To correct the dose of a hand pump, a technician turns this part from above with a wrench and so shifts the piston by up to 1.5 mm either way; afterwards the setting must stay put under 50 N of push and pull. All heights are from the top end of the piston's glass tube, 22 mm outside, which it must hold without a tool by a groove 0.5 mm deep, with a 45° flank from 9.6 to 10.1 mm below that end. The holder round it has an M27 × 1 inside thread from 5 mm below to 6.5 mm above, then a plain bore of 27.6 mm from 6 to 11.2 mm below; the wrench comes through a 24 mm opening, which a cover then closes 11 mm up, with tabs that leave 21 mm of width between them. The part stays dry, is autoclaved at 121 °C, and is needed 8,000 times a year.

Three jobs meet in one PP moulding: a thread, a snap cup and a brake.

The M27 × 1 thread moves the piston 1 mm a turn. It is 10.3 mm long and lies 7.5 mm deep in the holder's thread at the middle setting.

A cup, 15 mm deep, takes the glass tube with 0.1 to 0.2 mm a side, widening to 0.3 mm at the mouth. A bead 21.2 mm wide snaps 0.4 mm a side into the groove and bears on its 45° flank, which draws the tube against the cup's floor. The floor is a 2.5 mm disc that passes the push on.

A thread alone could creep round. Six ribs below it stand about 0.1 mm a side proud of the holder's plain bore and rub there. They overlap that bore by 3 mm, so 1.5 mm of adjustment either way keeps them in it.

On top a blade, 16 × 2.6 mm and 3 mm high, fits the wrench and ends below the cover. Two jaws form thread and ribs; once they open, the cup's wall can give and the bead strips off the core.

The model, in FreeCAD:

```python
"""Calibration screw."""

import FreeCAD as App
import Part
from FreeCAD import Vector

BARB = 0.5
TIGHT = 0.25
CORE_D = 22
GROOVE_Z = 11
CUP_DEPTH = 15
GROOVE = [(CORE_D / 2, GROOVE_Z - 1.4), (CORE_D / 2 - BARB, GROOVE_Z - 0.9), (CORE_D / 2 - BARB, GROOVE_Z + 0.9), (CORE_D / 2, GROOVE_Z + 1.7)]
ADJUST_D = 27
SCREW_THREAD = (-7.8, 2.5)
BRAKE_R, BRAKE_RIBS = ADJUST_D / 2 + 0.3, 6  # ribs rub in this bore and keep the calibration set


def turned(*points):
    outline = Part.makePolygon([Vector(r, 0, z) for r, z in points + points[:1]])
    return Part.Face(outline).revolve(Vector(0, 0, 0), Vector(0, 0, 1), 360)


def cup(r, catch):
    """The bore that takes the end of the glass tube; z counts down from that end. Its bead bears on the groove's 45 degree flank and draws the tube home, without end play."""
    (edge, z), bead = GROOVE[0], CORE_D / 2 - catch
    return [(r - 0.1, 0), (r, z + edge - r), (bead, z + edge - bead), (bead + 0.05, GROOVE_Z + 0.7),
            (CORE_D / 2 + 0.1, GROOVE_Z + 1.7), (CORE_D / 2 + 0.3, CUP_DEPTH)]


low, top = SCREW_THREAD
screw = turned((0, top), (ADJUST_D / 2 - 0.5, top), (ADJUST_D / 2, top - 0.5), (ADJUST_D / 2, low), (ADJUST_D / 2 + 0.1, -CUP_DEPTH),
               *[(r, -z) for r, z in reversed(cup(CORE_D / 2 + 0.2, 0.4))], (0, 0))

rib = Part.makeCone(0.85, 0.78, CUP_DEPTH + low - 0.4, Vector(BRAKE_R + TIGHT / 2 - 0.8, 0, -CUP_DEPTH))
ribs = [rib.rotated(Vector(0, 0, 0), Vector(0, 0, 1), (i + 0.5) * 360 / BRAKE_RIBS) for i in range(BRAKE_RIBS)]

# blade for the wrench
blade = Part.makeBox(16, 2.6, 3, Vector(-8, -1.3, top))

result = screw.multiFuse(ribs + [blade]).removeSplitter()
Part.show(result)
```
